- Covers the electronics behind the arm's turret on a rover; lifts off for access.
- Datum: turret axis and deck top; distances to the rear.
- Two side rails, 108.5 either side of the middle, lie 6 below the deck's top. The deck itself ends at 126. The rails have M4 threads at 148 and 286.
- The next cover's front edge is at 316.
- The body is 240 wide.
- The turret and its cables sweep a circle of 131 radius.
- With the turret parked 20° round, clockwise from above, the folded gripper dips in behind it. It needs a clear round of 80; measured on the turned turret, this lies 120 behind the axis and 8 to the right, as seen facing forward.
- Cables underneath rise to about 7 above deck level.
- Sun, dust, light rain. One a year.

A double-curved cover with two round bites out of it, made once a year, does not justify a mould. It is sintered in PA12 with a 2.5 mm wall.

The skin is lofted through five sections, with a crease along each shoulder. It rises to 67 mm above the deck, well over the cables. A bite of 134 mm radius leaves about 3 mm round the turret's sweep. A second one, 84 mm across, takes the folded gripper. Both have their own wall, which covers the electronics at the sides. The underside is open.

The deck ends at 126, but the gripper's bite reaches back to 157.5. Open bites would leave a hole about 120 mm wide and up to 31.5 mm deep, and rain would fall through it onto the radio and the first circuit board. So both bites have a 2.5 mm floor with its underside at the deck's top, from 120 back to their walls; it laps 6 mm over the deck. The cables under this floor stay below deck level; they rise higher only behind the bites' walls. The turntable runs 16 mm above the deck and the folded gripper stays 28 mm above it, so they clear the floor by 13.5 and 25.5 mm. To lift the hood off, leave the turret in its parked turn and swing the arm forward; then nothing hangs over the floor.

Four feet reach 6 mm below deck level and stand on the rails. Each holds an M4 screw at the bottom of an 8.5 mm well, with 4 mm of nylon under the head. The driver comes from above.

The part in build123d (millimetres):

```python
"""Hood. Drawn with the turret axis at x = 0, y = -216, the deck's top at z = 424 and the rear toward +y; the result is then turned on end for the printer."""

from functools import cache
from build123d import *

CLEAR = {2: 2.4, 2.5: 2.9, 3: 3.4, 4: 4.5, 5: 5.5, 6: 6.6}  # ISO 273
INSIDE = 116
TOP_Z = 424
RAIL = 15
DECK_T = 6
RAIL_X, RAIL_TOP = INSIDE - RAIL / 2, TOP_Z - DECK_T
HOOD_SCREWS = (-68, 70)
WALL = 2.5
BOSS_D = 14
WELL_D = 8.5
HOOD_ROWS = ((-186, 123, 462), (-140, 123, 481), (-80, 123, 490), (0, 122, 491), (99.7, 120, 487))  # y, half width, crown
YAW_Y = -216
YAW_POSE = 20
FORE_X = -8


def rod(place, d, length, mode=Mode.ADD):
    add(place * Solid.make_cylinder(d / 2, length), mode=mode)


def on_rails(ys, z=RAIL_TOP, sides=(-1, 1)):
    return [Pos(s * RAIL_X, y, z) for s in sides for y in ys]


TURRET = Pos(0, YAW_Y) * Rot(0, 0, -YAW_POSE)
HOOD_STANCE = Rot(90, 0, 0) * Rot(0, 45, 0)


def stood_up(part, stance):
    """The widest covers stand on end in the printer, from corner to corner."""
    with BuildPart() as turned:
        add(stance * part)
    return turned.part


def screw_wells(ys, skin):
    """Feet on the deck rails, with a well for each screw."""
    for place in on_rails(ys):
        add(skin & (place * Solid.make_cylinder(BOSS_D / 2, 150)))
        rod(place, BOSS_D, DECK_T)
        rod(place, CLEAR[4], 5, Mode.SUBTRACT)
        rod(place * Pos(0, 0, 4), WELL_D, 150, Mode.SUBTRACT)


def hood_skin(wall):
    """Lofted through its rows; a crease runs along each shoulder."""
    sections = []
    for k, (y, half, crown) in enumerate(HOOD_ROWS):
        half, crown, foot = half - wall, crown - wall, TOP_Z - bool(wall)
        y += bool(wall) * ((k == len(HOOD_ROWS) - 1) - (k == 0))
        knee, eaves = TOP_Z + 0.5 * (crown - TOP_Z), crown - 5
        edges = [Edge.make_line((-half, y, foot), (half, y, foot)), Edge.make_three_point_arc((half - 38, y, eaves), (0, y, crown), (38 - half, y, eaves))]
        for s in (-1, 1):
            edges += [Edge.make_three_point_arc((s * half, y, foot), (s * (half - 1.5), y, (foot + knee) / 2), (s * (half - 5), y, knee)),
                      Edge.make_three_point_arc((s * (half - 5), y, knee), (s * (half - 19), y, (knee + eaves) / 2 + 3), (s * (half - 38), y, eaves))]
        sections.append(Wire(edges))
    return Solid.make_loft(sections)


TURRET_ROOM = 134
GRIPPER_BAY = (120, 42)  # where the folded gripper rests, behind the turret: its distance and radius
FLOOR_Y = YAW_Y + 120  # from here back both rooms have a floor against rain; it laps 6 over the deck's end


@cache
def make_hood():
    rooms = ((TURRET * Pos(0, 0, RAIL_TOP), TURRET_ROOM), (TURRET * Pos(FORE_X, GRIPPER_BAY[0], RAIL_TOP), GRIPPER_BAY[1]))
    floor = Solid.make_box(400, 200, TOP_Z + WALL, Plane((-200, FLOOR_Y, 0)))  # what the rooms leave standing
    with BuildPart() as hood:
        add(hood_skin(0))
        add(hood_skin(WALL) - [place * Solid.make_cylinder(radius + WALL, 100) for place, radius in rooms], mode=Mode.SUBTRACT)
        for place, radius in rooms:
            add(place * Solid.make_cylinder(radius, 100) - floor, mode=Mode.SUBTRACT)
        screw_wells(HOOD_SCREWS, hood_skin(WALL / 2))
    return stood_up(hood.part, HOOD_STANCE)


result = make_hood()
```
